Twelve flat radiator tubes, 17 x 2 mm with round edges, end in this plate, which seals them to a tank and has to hold 2.5 bar after furnace brazing. From its middle the tubes are spaced evenly at 8.81 mm, their ends reaching 2.5 mm past its core side; the tank's mouth is 24.96 mm wide, a hose spigot pokes into the tank 7 mm in from the mouth, and 3 mm plates close the tank with their outer faces at ±57 mm. The radiator's rails lie at ±58.5 mm and dip to those plates only in a sunk panel, so the pocket round each panel has to breathe in the furnace; each radiator takes two headers, 10,000 a year.

Tubes, tank and end plates must all braze to this one piece, so it is a shallow channel of clad 3003 sheet, pressed in a progressive die that pierces all the slots in one stroke.

The slots are 17.1 x 2.1 mm, which leaves 0.05 mm all round for the braze. The channel is 24.86 mm wide for the same gap in the tank's mouth. Its 6 mm rims give a long lap and stop 1 mm short of the spigot.

The tubes tie the plate, so pressure only bends the 6.7 mm lands between slots: 0.25 x 6.7² / (2 x 1.21²) = 4 MPa. Sheet of 1.21 mm is ample, and the tubes stand 1.3 mm proud inside.

At 114 mm long it ends flush with the end plates. That leaves 1.5 mm open under each rail, through which the pocket vents.

The part in FreeCAD (millimetres):

```python
"""Header."""

import FreeCAD as App
import Part
from FreeCAD import Vector

SHEET, HEADER_T = 1.52, 1.21
RAD_H = 120
RAD_D = 28
PANEL_H = 1.5
HEADER_FLANGE, CAP_T = 6, 3.04
TUBES = 12
TUBE_W = 17
TUBE_H = 2
EDGE_FIN_H = 9  # fin between each outer tube and its rail; keeps the tube off the line of the screws that hold the radiator's fans
BRAZE_GAP = 0.1
INNER_H = RAD_H - 2 * SHEET
CAP_Z = INNER_H / 2 - PANEL_H - CAP_T / 2
FIN_H = (INNER_H - TUBES * TUBE_H - 2 * EDGE_FIN_H) / (TUBES - 1)
TUBE_PITCH = FIN_H + TUBE_H
HEADER_L, HEADER_W = 2 * CAP_Z + CAP_T, RAD_D - 2 * SHEET - BRAZE_GAP  # ends flush with the caps, and so vents the room round each panel


def rounded_box(length, width, height, z, radius):
    """A box centred on x and y, standing on z, with its lower edges along x rounded."""
    box = Part.makeBox(length, width, height, Vector(-length / 2, -width / 2, z))
    edges = [
        e for e in box.Edges
        if abs(e.CenterOfMass.x) < 1e-6 and abs(e.CenterOfMass.z - z) < 1e-6
    ]
    return box.makeFillet(radius, edges)


def channel(length, height, width=RAD_D, t=SHEET):
    """A folded channel of sheet along x, with its back on z = 0."""
    inside = rounded_box(length, width - 2 * t, height - t, t, t)
    return rounded_box(length, width, height, 0, 2 * t).cut(inside)


def slot(length, width, height):
    """A round-ended slot along y, centred on the origin and starting below z = 0."""
    r = width / 2
    y = length / 2 - r
    z = -1
    outline = Part.Wire([
        Part.LineSegment(Vector(r, -y, z), Vector(r, y, z)).toShape(),
        Part.Arc(Vector(r, y, z), Vector(0, y + r, z), Vector(-r, y, z)).toShape(),
        Part.LineSegment(Vector(-r, y, z), Vector(-r, -y, z)).toShape(),
        Part.Arc(Vector(-r, -y, z), Vector(0, -y - r, z), Vector(r, -y, z)).toShape(),
    ])
    return Part.Face(outline).extrude(Vector(0, 0, height))


tube_slot = slot(TUBE_W + BRAZE_GAP, TUBE_H + BRAZE_GAP, HEADER_FLANGE)
slots = [
    tube_slot.translated(Vector((i - (TUBES - 1) / 2) * TUBE_PITCH, 0, 0))
    for i in range(TUBES)
]
header = channel(HEADER_L, HEADER_FLANGE, HEADER_W, HEADER_T).cut(slots)

result = header
Part.show(result)
```
